This cover closes a drone's speed controller box and lies clamped between the box and the motor above it. All positions are from the rotor's axis, with x outward along the arm.

- Box: its rim runs from x = -100 to 50 and is 62 mm wide, with 6 mm corner radii. It has M3 threads at (-94, ±25).
- Motor: a flat base. Its four M4 screws pass through at (±22, ±26).
- Bearing: the lower one is 28 mm outside and flush with the motor's base. Your part must keep its outer ring from dropping out. A turning circlip, 18 mm across, reaches 1 mm below that face and the 12 mm shaft 3 mm; neither may touch.
- Leads: three pass through a rubber grommet that needs a 14 mm hole at x = -37.

A hard landing presses the bearing down with about 35 N. Spray mist surrounds it. 1,200 a year.

Everything here lies in one plane, so a flat sheet does the job. It is laser-cut from 5052-H32, which resists corrosion well, and then anodised.

The one hole that needs thought is in the middle. At 24 mm it leaves a 2 mm rim under the bearing's 28 mm outer ring, and 3 mm all round the turning circlip. So the cover retains the bearing, and the motor needs no second retaining ring.

The rim carries only 35 N, and the motor screws clamp the sheet close by, so 1.5 mm is thick enough. The shaft passes right through it into the box.

The outline follows the box's rim. The screw holes are 4.5 mm for M4 and 3.4 mm for M3, which lets the cover settle on the box before anything is tightened.

The model, in OpenSCAD:

```openscad
// Tray lid.

$fn = 96;

CLAMP_TO = 50;
MOUNT_W = 62;
LID_T = 1.5;
TRAY_FROM = -100;
TRAY_R = 6;
MOTOR_SCREWS = [for (x = [-22, 22], y = [-26, 26]) [x, y]];
LID_SCREWS = [[-94, -25], [-94, 25]];
TOWER_HOLE = 24;
VENT_R = 37;
PHASE_HOLE = 14;

module tray_outline() {
    offset(r = TRAY_R) offset(delta = -TRAY_R)
        translate([TRAY_FROM, -MOUNT_W / 2])
            square([CLAMP_TO - TRAY_FROM, MOUNT_W]);
}

linear_extrude(height = LID_T)
    difference() {
        tray_outline();
        circle(d = TOWER_HOLE);  // its rim holds the lower bearing
        translate([-VENT_R, 0])  // the phase leads' grommet
            circle(d = PHASE_HOLE);
        for (p = MOTOR_SCREWS)
            translate(p) circle(d = 4.5);
        for (p = LID_SCREWS)
            translate(p) circle(d = 3.4);
    }
```
